At the end of each leg of a pipe robot, this piece holds a sprung wheel drive that must slide 15 mm; 160 are needed a year, for work in sewage and grit. Take the axle as X and the leg's outward direction as +Z: the leg ends in a plate 60 mm wide that reaches to Y -23.5 and whose inner face lies at Z 25, while the drive has a 40 mm axle tube and a 45 mm barrel that runs back along Z to -125. Two rods at X ±36 belong to the drive, 16 mm thick from Z -35 to -58 and 10 mm from there to -112, where a 15 mm washer ends the outward travel; each carries a spring 15 mm across and 46 mm long that starts at the step, and a 22 mm collar whose face at Z -35 ends the inward travel on the carrier. The leg can push with 900 N along Z.

The rods lie beside the barrel and the leg ends behind it, so the carrier is two cans joined by a back. It is milled from a 6061 block, which lets both bores of each can be held in line.

Each can is 25 mm across and 64 long, and its mouth at Z -50 stops the rod's collar after 15 mm. Its 16.5 mm pocket is 54 deep and holds the spring. A plain bush for the 16 mm step sits at the mouth and one for the 10 mm step at the far end, so the rod is guided over 62 mm. A 2 mm recess takes the washer.

The back is 9.5 mm thick and clears the barrel by 1 mm. The 900 N acts 28 mm from its middle: 25 N m. Beside the tapered window about 27 x 9.5 mm of section remains, which gives some 66 MPa, well within 6061-T6.

Three M4 threads and two 4 mm dowel holes in the end face meet the leg's plate.

The model, in build123d:

```python
"""Carrier."""

import math
from collections import namedtuple
from build123d import *

AXLE_CLOSED = 194  # pipe axis to axle in a 600 bore
INNER_END = 219
ROD_X = 36
ROD_D = 10
ROD_FOOT = 16
ROD_BUSH_L = 8
CAN_D, CAN_TOP, CAN_BOTTOM, CAN_POCKET, CAN_RECESS = 25, -114, -50, 54, 2
BACK_IN, BACK_OUT = -33, -23.5  # the carrier's back
CARRIER_SCREWS, CARRIER_DOWELS = (-20, 0, 20), (-10, 10)
X, Y, Z = Vector(1, 0, 0), Vector(0, 1, 0), Vector(0, 0, 1)
PITCH = {2: 0.4, 2.5: 0.45, 3: 0.5, 4: 0.7, 5: 0.8, 6: 1, 8: 1.25}
CUT = Mode.SUBTRACT
Bore = namedtuple("Bore", "kind at way d depth lead pitch thread")
hole_table = []  # the holes of the piece that is being built


def at(x=0.0, y=0.0, z=0.0, way=Z, turn=0.0):
    """A place whose own Z points along way."""
    return Plane((x, y, z), x_dir=Y if abs(way.X) > 0.5 else X, z_dir=way).location * Rot(0, 0, turn)


def rect(x0, x1, y0, y1, r=0):
    return [(x0, y0, r), (x1, y0, r), (x1, y1, r), (x0, y1, r)]


def symmetric(half):
    """A whole outline from its right half."""
    return list(half) + [(-p[0], *p[1:]) for p in reversed(half) if p[0]]


def rounded(points):
    """The face inside corners (u, v) or (u, v, radius)."""
    edges, ends = [], []
    for before, p, after in zip([points[-1], *points], points, [*points[1:], points[0]]):
        corner, r = Vector(*p[:2]), p[2] if len(p) > 2 else 0
        a, b = ((Vector(*q[:2]) - corner).normalized() for q in (before, after))
        half = math.radians(a.get_angle(b)) / 2
        ends.append((corner + a * (r / math.tan(half)), corner + b * (r / math.tan(half))))
        if r:
            edges.append(Edge.make_three_point_arc(ends[-1][0], corner + (a + b).normalized() * (r / math.sin(half) - r), ends[-1][1]))
    edges += [Edge.make_line(p[1], q[0]) for p, q in zip(ends, [*ends[1:], ends[0]]) if (p[1] - q[0]).length > 1e-6]
    return Face(Wire(edges))


def prism(axis, points, start, end, mode=Mode.ADD):
    """Extrudes an outline along X (y, z), Y (x, z) or Z (x, y)."""
    plane, way = {"X": (Plane.YZ.offset(start), X), "Y": (Plane.XZ.offset(-start), Y), "Z": (Plane.XY.offset(start), Z)}[axis]
    with BuildSketch(plane) as sketch:
        add(points if isinstance(points, Face) else rounded(points))
    extrude(sketch.sketch, amount=abs(end - start), dir=way if end > start else -way, mode=mode)


def turned(profile, places=(Location(),), mode=Mode.ADD):
    """Revolves a profile (r, z) about the Z of each place."""
    solid = Solid.revolve(Plane.XZ * rounded(profile), 360, Axis.Z)
    add([solid.moved(place) for place in places], mode=mode)


def hole(places, d, depth, kind="drill", lead=0.0, pitch=0.0, thread=0.0):
    """Holes that go in against the Z of each place; lead is the chamfer at the mouth."""
    r, core = d / 2, (d - pitch) / 2
    mouth = [(0, 0), (r + lead, 0), *([(r, -lead)] if lead else [])]
    foot = [(r, -thread), (core, -thread), (core, -depth)] if 0 < thread < depth else [(r, -depth)]
    turned([*mouth, *foot, (0, -depth)], places, CUT)
    hole_table.extend(Bore(kind, p.position, Plane(p).z_dir, d, depth, lead, pitch, thread or depth) for p in places)


def tapped(places, m, depth, through=False, pitch=None, lead=0.0):
    pitch = pitch or PITCH[m]
    hole(places, m, depth if through else depth + 2 * pitch, "tap", lead, pitch, depth)


def reamed(places, d, depth, lead=0.3):
    hole(places, d, depth, "ream", lead)


CARRIER_END = INNER_END - AXLE_CLOSED

r = CAN_D / 2
with BuildPart() as carrier:
    prism("Z", symmetric([(30, BACK_IN, 2), (ROD_X + r, -9, 14), (ROD_X + r, r, r), (ROD_X - r, r, r), (ROD_X - r, BACK_OUT, 14)])[::-1], CAN_TOP, CARRIER_END)
    prism("X", rect(BACK_OUT, 20, CAN_BOTTOM, CARRIER_END + 10), -60, 60, CUT)
    prism("Y", symmetric([(20, -36, 5.5), (14, 6, 5.5)]), BACK_IN, BACK_OUT, CUT)
    cans = [at(s * ROD_X, 0, CAN_BOTTOM) for s in (-1, 1)]
    hole(cans, ROD_FOOT + 0.5, CAN_POCKET, "flat")
    hole(cans, ROD_FOOT + 2, ROD_BUSH_L, "bore", 0.4)
    tops = [at(s * ROD_X, 0, CAN_TOP, -Z) for s in (-1, 1)]
    hole(tops, 18, CAN_RECESS, "flat", 0.5)
    reamed([top * Pos(0, 0, -CAN_RECESS) for top in tops], ROD_D + 2, ROD_BUSH_L)
    tapped([at(x, (BACK_IN + BACK_OUT) / 2, CARRIER_END) for x in CARRIER_SCREWS], 4, 9)
    reamed([at(x, (BACK_IN + BACK_OUT) / 2, CARRIER_END) for x in CARRIER_DOWELS], 4, 8)

result = carrier.part
```
